- Job: hold a lift motor, its controller and their cover on the end of a drone's arm. 1,200 a year, outdoors.
- Datum: where rotor axis and arm axis cross; x outward, z up.
- Arm tube: 35 mm, ends at x = −53.5, with a 4.1 mm hole underneath at x = −57 for a screw that keeps the motor upright.
- Motor base: 54 mm across, seated at z = −21, with a 28 mm spigot 2 mm long and four M4 threads on a 42 mm circle at 45°.
- Its magnet ring, 88 mm across, turns above z = −5.
- Controller below: M3 screws at y = ±34.
- Cover: three 3.5 mm screws at radius 50.5, the first on +x.
- Leads with grommets: openings 18 × 17 at x = −39 and 8 × 18 at x = 35. A lead guard 22.6 wide runs from tube to motor.
- Loads: 160 N lift, 7 N m torque, 3 N m hub moment.

The motor sits below the arm's axis and beyond the tube's end, so the lift has to climb from a plate into a sleeve. Two 5 mm gussets do that. They stand 31 mm apart, which leaves the lead guard its way, and they slope down under the magnet ring. Where the lead opening ends, 160 N × 30 mm and the 3 N m at the hub give about 30 MPa.

The plate is 6 mm thick, enough to sink the M4 heads flush above the controller. Three short arms reach the cover's screws.

The sleeve is 48 mm long with a wall of about 3 mm, and a 1.5 mm lip stops the tube. It is slit on both sides for 34 mm, and four M3 screws pull the halves together. An M4 screw from below enters the tube's hole, so the motor can't roll if the clamp slips.

It is milled from an aluminium profile that already has sleeve, ears, keel and flange.

The model, in build123d:

```python
"""Motor mount."""

import math
from build123d import *

CLEAR = {3: 3.4, 4: 4.5, 5: 5.5}  # ISO 273, medium
COUNTERSINK = 9  # for ISO 10642 M4
TUBE_D = 35
CLAMP_X, CLAMP_R, CLAMP_W, EAR_Z, EAR_END, SLIT_W, SLIT_END = (-100, -52), 20.5, 53, (-8, 6), -77, 1.5, -66
CLAMP_SCREWS = [(x, y) for x in (-94, -84) for y in (-23, 23)]
CLAMP_PIN_X = -57  # a screw from below keeps the motor upright on its tube
EAR_NOTCH = (-89, 27, 6)  # x, y, diameter: it parts each ear into two lugs
KEEL_W, GUSSET_GAP, GUSSET_TOP, GUSSET_TOE, GUSSET_R, GUSSET_CORNER = 2 * CLAMP_R, 31, -5, -25, 6, 4.5  # two gussets lead the rotor's loads from the plate into the sleeve
MOUNT_LIP = (30, 1.5)  # the tube stops on it
TUBE_END = CLAMP_X[1] - MOUNT_LIP[1]
PLATE_Z, PLATE_T, PLATE_R, PLATE_W, TONGUE = -21, 6, 43, 98, (-62.5, 56)
SLOT_R, PLATE_SLOTS = 3.5, {"Supply grommet": (-39, 18, 17), "Phase grommet": (35, 8, 18)}  # for the supply and the phase leads: x, length, width
ESC_SCREWS = ((0, -34), (0, 34))
POD_SCREW_R, POD_BOSS = 50.5, 7.4
BASE_PILOT = (28, 2)
BASE_SCREW_R = 21
DOWN = (Align.CENTER, Align.CENTER, Align.MAX)
CUT, FLIP = Mode.SUBTRACT, Rot(180, 0, 0)


def polar(r, degrees):
    return r * math.cos(math.radians(degrees)), r * math.sin(math.radians(degrees))


def turned(*profile, axis=Axis.Z, mode=Mode.ADD):
    """Revolves (radius, place along the axis) points."""
    with BuildSketch(Plane.XZ if axis == Axis.Z else Plane.XY) as outline:
        Polygon(*(profile if axis == Axis.Z else [(x, r) for r, x in profile]), align=None)
    revolve(outline.sketch, axis, mode=mode)


def drilled(spots, d, depth):
    with Locations(*spots):
        Cylinder(d / 2, depth, align=DOWN, mode=CUT)


POD_SCREWS = [polar(POD_SCREW_R, a) for a in (0, 120, 240)]
BASE_SCREWS = [polar(BASE_SCREW_R, a) for a in (45, 135, 225, 315)]


def mount_section():
    """The extrusion that the mount is cut from: a sleeve with two ears, on a keel and a flange."""
    with BuildSketch() as section:
        Circle(CLAMP_R)
        with Locations((0, sum(EAR_Z) / 2)):
            RectangleRounded(CLAMP_W, EAR_Z[1] - EAR_Z[0], 1.5)
        with Locations((0, PLATE_Z - PLATE_T)):
            Rectangle(PLATE_W, PLATE_T, align=(Align.CENTER, Align.MIN))
            Rectangle(KEEL_W, EAR_Z[0] + 1 - PLATE_Z + PLATE_T, align=(Align.CENTER, Align.MIN))
        Circle(MOUNT_LIP[0] / 2, mode=CUT)
    return section.sketch


def mount_plate():
    with BuildSketch() as plate:
        Circle(PLATE_R)
        with Locations((TONGUE[0] / 2, 0)):
            RectangleRounded(-TONGUE[0], TONGUE[1], 3)
        with PolarLocations(POD_SCREW_R - 8, 3):
            SlotCenterToCenter(16, POD_BOSS)
        fillet([v for v in plate.vertices() if abs(math.hypot(v.X, v.Y) - PLATE_R) < 0.01], 4.5)
        for x, length, width in PLATE_SLOTS.values():
            with Locations((x, 0)):
                RectangleRounded(length, width, SLOT_R, mode=CUT)
        Circle(BASE_PILOT[0] / 2 + 0.1, mode=CUT)
    return plate.sketch


def ear_cuts():
    """Outboard of the clamp screws the ears are cut back to the sleeve."""
    with BuildSketch() as cuts:
        with Locations((EAR_END + 20, CLAMP_R + 10), (EAR_END + 20, -CLAMP_R - 10)):
            RectangleRounded(40, 19.9, 5.5)
    return cuts.sketch


def gusset_gap():
    with BuildSketch() as gap:
        with Locations((CLAMP_X[1], 0)):
            RectangleRounded(-CLAMP_X[1], GUSSET_GAP, GUSSET_CORNER, align=(Align.MIN, Align.CENTER))
    return gap.sketch


low, bore = PLATE_Z - PLATE_T, TUBE_D / 2 + 0.05
with BuildPart() as mount:
    extrude(Plane.YZ.offset(CLAMP_X[0]) * mount_section(), -CLAMP_X[0])
    with BuildSketch(Plane.XZ) as side:  # the sleeve's end runs down into the gussets, and they into the plate
        Polygon((CLAMP_X[1], CLAMP_W), (CLAMP_X[1], GUSSET_TOP), (GUSSET_TOE, PLATE_Z), (0, PLATE_Z), (0, CLAMP_W), align=None)
        fillet([v for v in side.vertices() if v.X < -1 and v.Y < 0], GUSSET_R)
    extrude(amount=PLATE_W, both=True, mode=CUT)
    extrude(Pos(0, 0, PLATE_Z) * gusset_gap(), CLAMP_W, mode=CUT)
    turned((0, CLAMP_X[0]), (bore + 0.5, CLAMP_X[0]), (bore, CLAMP_X[0] + 0.5), (bore, TUBE_END), (0, TUBE_END), axis=Axis.X, mode=CUT)
    with Locations((0, 0, PLATE_Z)):
        Box(-2 * CLAMP_X[0], PLATE_W, PLATE_T, align=DOWN, mode=CUT)
    extrude(Pos(0, 0, low) * mount_plate(), PLATE_T)
    extrude(ear_cuts(), -PLATE_Z / 2, both=True, mode=CUT)
    drilled([Pos(EAR_NOTCH[0], side * EAR_NOTCH[1], EAR_Z[1]) for side in (1, -1)], EAR_NOTCH[2], EAR_Z[1] - EAR_Z[0])
    with Locations((CLAMP_X[0], 0, 0)):
        Box(2 * (SLIT_END - CLAMP_X[0]), PLATE_W, SLIT_W, mode=CUT)
    drilled([Pos(x, y, EAR_Z[1]) for x, y in CLAMP_SCREWS], 3, EAR_Z[1] - EAR_Z[0])
    drilled([Pos(x, y, EAR_Z[1]) for x, y in CLAMP_SCREWS], CLEAR[3], EAR_Z[1])
    for spots, d, depth in ((POD_SCREWS, 3.8, PLATE_T), (ESC_SCREWS, 3, PLATE_T), ([(CLAMP_PIN_X, 0)], 4, 3 * PLATE_T)):
        drilled([Pos(x, y, low) * FLIP for x, y in spots], d, depth)
    with Locations(*[Pos(x, y, low) * FLIP for x, y in BASE_SCREWS]):
        CounterSinkHole(CLEAR[4] / 2, COUNTERSINK / 2, PLATE_T, 90)

result = mount.part
```
